- Cross member of a robot's clamp gripper; it ties two beams together and carries both jaws.
- Datum: middle of the underside, x along the bar, z up.
- Beams: 80 mm square, under the ends at x = ±310. M8 × 40 screws enter their slots at ±20 mm from each beam's centre.
- Guide rail under the bar: 20 mm wide, x = −20 to 260, M5 screws every 60 mm from x = 0.
- Post of the fixed jaw under the bar: 70 × 25 mm, centred at x = −145, M12 screws at ±20 mm.
- Hose hooks: M10 at x = ±230, z = 40, on one side.
- Load: 850 N of grip per bar, 304 mm below the underside.
- Mass counts against payload.
- 600 a year, two per gripper.

Grip is what bends this bar: 850 N × 0.304 m = 258 N m between fixed post and rail. A section 25 mm wide and 80 mm high sees 258,000 / 26,667 = 10 MPa, and under 20 MPa at its holes. Strength is no issue. The height is there for stiffness, so that the jaws stay parallel under load.

Stock flat bar of 6061-T6, 25 × 80 mm, is sawn to 700 mm. It is as wide as the post below and a little wider than the rail, so its underside needs no added flange.

Over the beams the full height would only make the screws longer. The ends are milled down to 29 mm, which lets M8 × 40 screws reach the slot nuts, and sloping flanks with 12 mm radii lead up to the full height. Rail and post threads are blind, from below. Five 22 mm holes cross the web.

The model, in CadQuery:

```python
"""Outer bar."""

import math
import cadquery as cq

PITCH = {5: 0.8, 12: 1.75}  # ISO 261 coarse
CLEAR = {8: 9, 10: 11}  # ISO 273 medium
DRILL_POINT = 140

BAR = (700, 25, 80)
BAR_END = 29
BAR_FLAT = 500
BEAM_X = 310
SLOT_PITCH = 40
RAIL_SCREW_X = range(0, 241, 60)
JAW_X = 145
JAW_POST_SCREW_X = (-20, 20)
HOOK_X = 230


def tapped(xs, size, depth):
    """Cutters for blind tapped holes in the underside, each with its drill point."""
    core = round(size - PITCH[size] + 0.01, 1)
    deep = depth + 2.5 * PITCH[size]
    tip = deep + core / 2 / math.tan(math.radians(DRILL_POINT / 2))
    cutter = (
        cq.Workplane("XZ")
        .polyline([(0, 0), (size / 2, 0), (size / 2, depth), (core / 2, depth), (core / 2, deep), (0, tip)])
        .close()
        .revolve(360, (0, 0, 0), (0, 1, 0))
        .val()
    )
    return cq.Workplane("XY").pushPoints([(x, 0) for x in xs]).eachpoint(lambda loc: cutter.moved(loc), combine=False)


BAR_HALF = [(BAR[0] / 2, 0), (BAR[0] / 2, BAR_END), (BAR_FLAT / 2 + 24, BAR_END), (BAR_FLAT / 2, BAR[2])]
BAR_OUTLINE = BAR_HALF + [(-x, z) for x, z in BAR_HALF[::-1]]
BAR_SCREWS = [(way * BEAM_X + slot * SLOT_PITCH / 2, 0) for way in (-1, 1) for slot in (-1, 1)]
BAR_WINDOWS = [(x, 50) for x in (-170, -60, 0, 60, 170)]
HOOK_SCREWS = [(way * HOOK_X, BAR[2] / 2) for way in (-1, 1)]

bar = (
    cq.Workplane("XZ")
    .polyline(BAR_OUTLINE)
    .close()
    .extrude(BAR[1] / 2, both=True)
    .edges("|Y")
    .filter(lambda e: abs(e.Center().x) < BAR[0] / 2 - 1)
    .fillet(12)
)

side = cq.Workplane("XZ", origin=(0, -BAR[1] / 2, 0))
bar = (
    bar.copyWorkplane(side)
    .pushPoints(BAR_WINDOWS)
    .hole(22)
    .copyWorkplane(side)
    .pushPoints(HOOK_SCREWS)
    .hole(CLEAR[10])
    .copyWorkplane(cq.Workplane("XY", origin=(0, 0, BAR_END)))
    .pushPoints(BAR_SCREWS)
    .hole(CLEAR[8])
)

bar = bar.cut(tapped(RAIL_SCREW_X, 5, 13))
bar = bar.cut(tapped([x - JAW_X for x in JAW_POST_SCREW_X], 12, 21))

result = bar
```
